The suction head of our glass robot can be nudged sideways to line a pane up with its frame. The moving carriage hangs on two parallel rods, one 150 mm above the other. Design the rod.

Measured from the middle: fixed end plates, 12 mm thick, have their inner faces at 160 mm each side and 30 mm reamed holes for the rod. The carriage runs on two 30 mm bore bushes a rod, each 30 mm long, centred 93 mm either side of the carriage's own middle. It travels 50 mm each way.

With 600 kg of glass about 345 mm ahead of the rods, each one carries some 15 kN, shared by its two bushes. Rain and grinding dust reach it. It must be removable, since the carriage cannot go on otherwise. 80 a year.

The worst case is the carriage at one end of its travel. One bush then stands 123 mm from the far end plate's middle, where the reaction is 5.2 kN. That bends the 30 mm rod with 0.64 kN m, or about 245 MPa, which 42CrMo4 carries with plenty in hand.

The surface matters more than the strength here. The bushes slide along it in dust and wet, and a rusted or scored rod would soon spoil their lining. So the rod is hard-chromed, 12 µm thick, over a ground diameter of 29.95 mm that slides freely in the bushes. Turning alone would leave ridges that the thin chrome copies, and they would wear the lining.

It is 344 mm long, flush with the outer faces of the end plates. Each end is tapped M10, 20 mm deep, for a screw and a large washer. The rod can be pushed in from one side through plate, carriage and plate, and drawn out again the same way. Chamfers of 1 mm protect the bushes as it goes in.

CAD program (CadQuery, mm):

```python
"""Guide rod."""

import math
import cadquery as cq

PIN_PLAY = 0.05  # comes off the pin
END_PLAY = 0.5  # at each end of a boss
LEAD = 1  # lead-in chamfer
PITCH = {3: 0.5, 4: 0.7, 5: 0.8, 6: 1, 8: 1.25, 10: 1.5, 12: 1.75, 13.16: 1.337, 16: 2, 20: 2.5, 22: 1.5, 30: 2}
PIN_THREAD, PIN_TAPPED, PIN_DRILLED = 10, 20, 26
FRAME_T = 10
LIFT_Y = 87.5
LIFT_EYE_W = 34
STAB_BAR = 40
STAB_PIN = 20
STAB_T = 15
STAB_H = STAB_BAR + 2 * (END_PLAY + STAB_T)
OUTER = (100, 150, 6)  # width, height, wall
LINK_T = 12
ROCKER_HALF = 39
HORN_HALF = 55
CARRIER_HALF = 68
YOKE_HALF = 160
GUIDE_D = 30


def tan(angle):
    return math.tan(math.radians(angle))


def turned(profile):
    """A round piece from its half section (radius, z)."""
    return cq.Workplane("XZ").polyline(profile).close().revolve(360, (0, 0, 0), (0, 1, 0))


PINS = {"boom": (30, OUTER[0] + 2 * FRAME_T), "lift": (30, 2 * LIFT_Y + LIFT_EYE_W), "wrist": (30, 2 * CARRIER_HALF), "short": (25, 2 * ROCKER_HALF), "horn": (25, 2 * HORN_HALF),
        "link": (25, 2 * CARRIER_HALF), "stabilizer": (STAB_PIN, STAB_H), "guide": (GUIDE_D, 2 * (YOKE_HALF + LINK_T))}


def end_hole(z):
    """The tapped hole in an end at z, from its mouth to the drill's point."""
    core = (PIN_THREAD - PITCH[PIN_THREAD]) / 2
    return [(PIN_THREAD / 2, z), (PIN_THREAD / 2, z - PIN_TAPPED), (core, z - PIN_TAPPED), (core, z - PIN_DRILLED), (0, z - PIN_DRILLED - core * tan(31))]


name = "guide"
stock = 0

d, length = PINS[name]
r, h = (d - PIN_PLAY) / 2, length / 2
end = [(r + stock, h - LEAD - stock), (r - LEAD, h), *end_hole(h)]

result = turned([(x, -z) for x, z in end[::-1]] + end)
```
